Foam crumbs and fingers must be kept off a geared motor that sits behind a frame bar. Depths are from the bar's back face.

What lies inside:
- a bearing block, 75.4 mm square, to 33 mm; it has an M4 thread in the middle of two opposite sides, at 16 mm
- a gearbox, 57 mm square, to 81 mm
- a motor, 56 mm round, to 132 mm

The motor's lead leaves its side at 112 mm, on the same side as one of the M4 threads, through a strain-relief grommet made for a 9 mm hole. A bought plug with a 3 mm cap closes the rear.

One of the two drives in each machine hangs downward, with the floor at 145 mm; its bar lifts out for service. The cover must come off without disturbing the drive. It carries no load but knocks. Make 240 a year.

Everything inside fits a square of 76 mm, so stock square tube, 80 x 80 x 2 mm in 6063-T6, makes the cover with two cuts and three holes. Its bore slides over the bearing block with 0.3 mm a side, and the block locates it. There is no seam for crumbs to enter.

The length is held between the motor and the floor. At 135 mm the tube ends 3 mm behind the motor. With the plug's 3 mm cap the hanging drive reaches 138 mm, which leaves 7 mm to the floor. That is tight on an uneven workshop floor, but a longer cover would only make it worse.

Two 4.5 mm holes at 16 mm take the M4 screws; with those out, the tube pulls straight off as the lead is eased through its grommet. On the hanging drive that needs the bar lifted out first. The 9 mm hole for the grommet is at 112 mm, on the side where the motor's lead comes out.

The model, in OpenSCAD:

```openscad
// Drive cover.

$fn = 96;

GROMMET_HOLE = 9;
SLEEVE = 80;
SLEEVE_T = 2;
SLEEVE_L = 135;
SLEEVE_SCREW = 16;
SLEEVE_LEAD = 112;
CLEAR_4 = 4.5;
eps = 0.01;

// Cutter through one wall, inwards from the outer face on side s of the Y axis.
module bore(s, depth, d)
    translate([0, s * SLEEVE / 2, -depth])
        rotate([s * 90, 0, 0])
            translate([0, 0, -eps])
                cylinder(d = d, h = SLEEVE_T + 2 * eps);

module square_tube(side, wall, r = 1)
    difference() {
        offset(r = r) square(side - 2 * r, center = true);
        square(side - 2 * wall, center = true);
    }

difference() {
    translate([0, 0, -SLEEVE_L])
        linear_extrude(height = SLEEVE_L)
            square_tube(SLEEVE, SLEEVE_T);

    for (s = [-1, 1])
        bore(s, SLEEVE_SCREW, CLEAR_4);
    bore(1, SLEEVE_LEAD, GROMMET_HOLE);
}
```
